Background: a packer's mast stands on a hollow steel pedestal with its lift motor inside. This is the pedestal's rear wall. Heights are from its lower edge, widths from its centreline.
- Side walls: inner faces 178 mm apart. A foot plate closes the bottom; the roof meets the wall at 714 mm.
- Hands must reach the motor's plugs through it, around 610 mm up.
- A removable cover, 176 × 190 mm and centred at 610 mm, is held by M5 screws on 162 × 140 mm.
- A sensor plug box hangs inside at 404 mm, with two M4 threads 124 mm apart, screwed from outside.
- The overhung mast pulls up on this wall with up to 10 kN at the foot.
- Indoors; 40 a year.

This wall closes the box and takes tension at the foot, so it is a full-width plate welded to its neighbours. S235, 6 mm thick, gives 178 × 6 = 1,068 mm² there: 10 kN is under 10 N/mm². Even if all of it reached the strips beside the opening, where 156 mm² is left through the screw holes, they would see 64 N/mm². The thickness also gives the M5 cover screws a real thread, without inserts.

Laser cutting makes the outline, opening and holes in one pass, with no bends. The opening is 142 × 170 mm with 4 mm corners, as large as the cover's screws allow. It leaves 18 mm strips at the sides, where each screw hole sits 8 mm from the outer edge. The two lower holes are 4.5 mm clearance holes, because the plug box brings its own threads.

CAD program (CadQuery, mm):

```python
"""Pedestal back. The origin is the middle of the opening on the outer face, 610 mm above the lower edge; Z points up and Y into the pedestal."""

import math
import cadquery as cq

CLEAR = {4: 4.5, 5: 5.5, 6: 6.6, 8: 9, 10: 11, 12: 13.5, 14: 15.5, 16: 17.5}
BASE_TOP = 290
PAD_T = 20
RUNNER_H = 45
SADDLE_T = 19
SADDLE_TOP = BASE_TOP + PAD_T + RUNNER_H + SADDLE_T
DECK_Z = 1232
PLATE_T = 20
DECK_HALF = 175
PEDESTAL_HALF = 95
CHEEK_T = 6
MAST_FOOT_T = 14
PEDESTAL_H = DECK_Z - SADDLE_TOP - MAST_FOOT_T
GABLE_HALF = 435
GABLE_SLOPE = 23
ROOF_Z = -PLATE_T - (GABLE_HALF - DECK_HALF) * math.tan(math.radians(GABLE_SLOPE))
HATCH_Z = -234
HATCH_W = 142
HATCH_H = 170
HUB_Z = -440
HUB_BOLTS = 124
INSIDE = PEDESTAL_HALF - CHEEK_T

z0 = -PEDESTAL_H
z1 = ROOF_Z

hatch = (
    cq.Workplane("XZ")
    .rect(HATCH_W, HATCH_H)
    .extrude(-CHEEK_T)
    .edges("|Y")
    .fillet(4)
)

result = (
    cq.Workplane("XZ")
    .moveTo(0, (z0 + z1) / 2 - HATCH_Z)
    .rect(2 * INSIDE, z1 - z0)
    .extrude(-CHEEK_T)
    .cut(hatch)
    .pushPoints([(x, z) for x in (-HATCH_W / 2 - 10, HATCH_W / 2 + 10) for z in (-HATCH_H / 2 + 15, HATCH_H / 2 - 15)])
    .circle(5 / 2)
    .cutThruAll()
    .pushPoints([(x, HUB_Z - HATCH_Z) for x in (-HUB_BOLTS / 2, HUB_BOLTS / 2)])
    .circle(CLEAR[4] / 2)
    .cutThruAll()
)
```
